A pipe crawler is pulled back out of the sewer by a line, and this part is where the line hooks on. The snap hook needs a closed eye of at least 20 mm, in material no thicker than 4 mm. The pull is 300 N, straight rearward.

Take the middle of three M4 threads as datum. They lie across the machine at 11.5 mm pitch in a flat seat 55 mm wide. A step rises 5.5 mm ahead of them, and the seat ends 6.2 mm behind. From there to 38.5 mm behind the screws runs the machine's tail, its top 0.5 mm below the seat's plane. The hook needs the space behind the tail. It lives in sewage. We need 60 a year.

The pull lies in the plane of the seat, so a flat plate does the job: 3 mm 304 stainless, cut by laser without tooling and tumbled to spare the line.

The hole is 24 mm, for an easy fit of the hook. Its centre lies 57 mm behind the screws, so its front edge is 6.5 mm clear of the tail. A round end of 35 mm leaves 5.5 mm of metal beside the hole. Taken as a free ring, it bends with 300 × 14.75/π = 1,400 N mm, which is 93 MPa; 304 yields at about 200.

The plate keeps its 35 mm width up to the screws, whose 4.5 mm holes then lie well inside the edges. It stops 0.3 mm short of the step. If something presses the eye down, the tail catches it after 0.5 mm.

The part in FreeCAD (millimetres):

```python
"""Eye plate."""

import math

import FreeCAD as App
import Part
from FreeCAD import Vector

CLEAR = {2: 2.4, 2.5: 2.9, 3: 3.4, 4: 4.5}
STEP_X = -22
EYE_W, EYE_T, EYE_HOLE, EYE_X = 35, 3, 24, -84.5
EYE_SCREW_X, EYE_SCREW_PITCH, EYE_GAP = -27.5, 11.5, 0.3
EYE_SCREWS = [(EYE_SCREW_X, k * EYE_SCREW_PITCH) for k in (-1, 0, 1)]


def eye_outline():
    """About the middle of the eye."""
    end = STEP_X - EYE_GAP - EYE_X
    half = EYE_W / 2
    r = 1  # corner radius
    m = r * (1 - math.sqrt(0.5))
    return Part.Face(Part.Wire([
        Part.Arc(Vector(0, half, 0), Vector(-half, 0, 0), Vector(0, -half, 0)).toShape(),
        Part.LineSegment(Vector(0, -half, 0), Vector(end - r, -half, 0)).toShape(),
        Part.Arc(Vector(end - r, -half, 0), Vector(end - m, -half + m, 0),
                 Vector(end, -half + r, 0)).toShape(),
        Part.LineSegment(Vector(end, -half + r, 0), Vector(end, half - r, 0)).toShape(),
        Part.Arc(Vector(end, half - r, 0), Vector(end - m, half - m, 0),
                 Vector(end - r, half, 0)).toShape(),
        Part.LineSegment(Vector(end - r, half, 0), Vector(0, half, 0)).toShape(),
    ]))


plate = eye_outline().extrude(Vector(0, 0, EYE_T))
holes = [Part.makeCylinder(EYE_HOLE / 2, EYE_T + 2, Vector(0, 0, -1))]
for x, y in EYE_SCREWS:
    holes.append(Part.makeCylinder(CLEAR[4] / 2, EYE_T + 2, Vector(x - EYE_X, y, -1)))

result = plate.cut(holes)
Part.show(result)
```
